- A 2.5 m blade hangs on two pivots 1,384 mm apart, which rise and fall separately by up to 100 mm. The other end is a plain pivot; this part is the blade's half of the right-hand one and must let the distance change.
- It bolts on behind the blade with two M10 bolts from the front, 100 mm apart, level with the pivot. An 8 mm spacer lies between; its window, 72 × 60 mm, holds grease.
- Through it passes a bush, 36 mm across and 9.3 mm long. A thrust washer, 54 mm across, runs on each face. The washers are 9.8 mm apart and should have 0.2 mm of float.
- Height available: 140 mm.
- Loads: 0.87 kN fore and aft, 1.5 kN up or down.
- Grease must be renewable from behind. Wet concrete around it.
- 300 a year.

With one end 100 mm higher, the distance along the blade becomes √(1,384² + 100²) = 1,387.6 mm. The bush must move 3.6 mm sideways. A level slot 36.3 mm high, with 8 mm between its end centres, gives 4 mm each way and still carries the bush up and down. The 54 mm washers cover the slot even at its ends, by about 0.8 mm, which keeps the grease in.

The body is a plate, 130 × 78 mm with rounded corners, large enough to close the spacer's window. It is laser-cut from 10 mm S235 and ground on both faces to 9.6 mm. That makes the faces flat for the washers and sets the 0.2 mm float.

The bolts come from the front, so the two M10 holes are tapped and no nut has to be held behind. An M6 hole for a grease nipple opens into the window, clear of the washers. It is zinc plated, since paint would wear off the running faces.

The model, in build123d:

```python
"""Slotted hanger."""

from math import radians, sin, tan
from build123d import *

SIDES = (-1, 1)
X = Vector(1, 0, 0)
HANGER_T = 9.6
HANGER_H = 78
HANGER_BOLT_Y = 50
HANGER_SLOT = 8
NIPPLE_AT = (29, -23)
TRUNNION_BUSH = (32, 36, 9.3)


def outline(points):
    """A face from corners (u, v), or (u, v, radius) where a corner is rounded."""
    spots, edges = [Vector(*p[:2]) for p in points], []
    ends = []
    for k, p in enumerate(spots):
        back, on = (spots[k - 1] - p).normalized(), (spots[(k + 1) % len(spots)] - p).normalized()
        r = points[k][2] if len(points[k]) > 2 else 0
        half = radians(back.get_angle(on)) / 2
        ends.append((p + back * (r / tan(half)), p + on * (r / tan(half))))
        if r:
            edges.append(Edge.make_three_point_arc(ends[k][0], p + (back + on).normalized() * (r / sin(half) - r), ends[k][1]))
    edges += [Edge.make_line(a[1], b[0]) for a, b in zip(ends, ends[1:] + ends[:1]) if (a[1] - b[0]).length > 1e-6]
    face = Face(Wire.combine(edges)[0])
    return face if face.normal_at().Z > 0 else -face


def oblong(u, v, r=0):
    return outline([(u[0], v[0], r), (u[1], v[0], r), (u[1], v[1], r), (u[0], v[1], r)])


def about(size, middle=0):
    return middle - size / 2, middle + size / 2


def facing(point, z, x=None):
    return Location(Plane(origin=point, z_dir=z, x_dir=x))


def holes(points, way, d, length=100):
    """Holes of that length, centred on the points."""
    with Locations(*[facing(p, way) for p in points]):
        Cylinder(d / 2, length, mode=Mode.SUBTRACT)


def along(face, x, mode=Mode.ADD):
    """An end view (y, z), extruded along x."""
    extrude(Plane.YZ.offset(x[0]) * face, amount=x[1] - x[0], mode=mode)


def hanger_outline():
    return oblong(about(2 * HANGER_BOLT_Y + 30), about(HANGER_H), 24)


slot = HANGER_SLOT
t = HANGER_T

bore = TRUNNION_BUSH[1] + 0.3
with BuildPart() as hanger:
    along(hanger_outline(), about(t))
    holes([(0, s * HANGER_BOLT_Y, 0) for s in SIDES], X, 10)
    holes([(0, *NIPPLE_AT)], X, 6)
    if slot:
        with BuildSketch(Plane.YZ):
            SlotCenterToCenter(slot, bore)
        extrude(amount=t, both=True, mode=Mode.SUBTRACT)
    else:
        holes([(0, 0, 0)], X, bore)

result = hanger.part
```
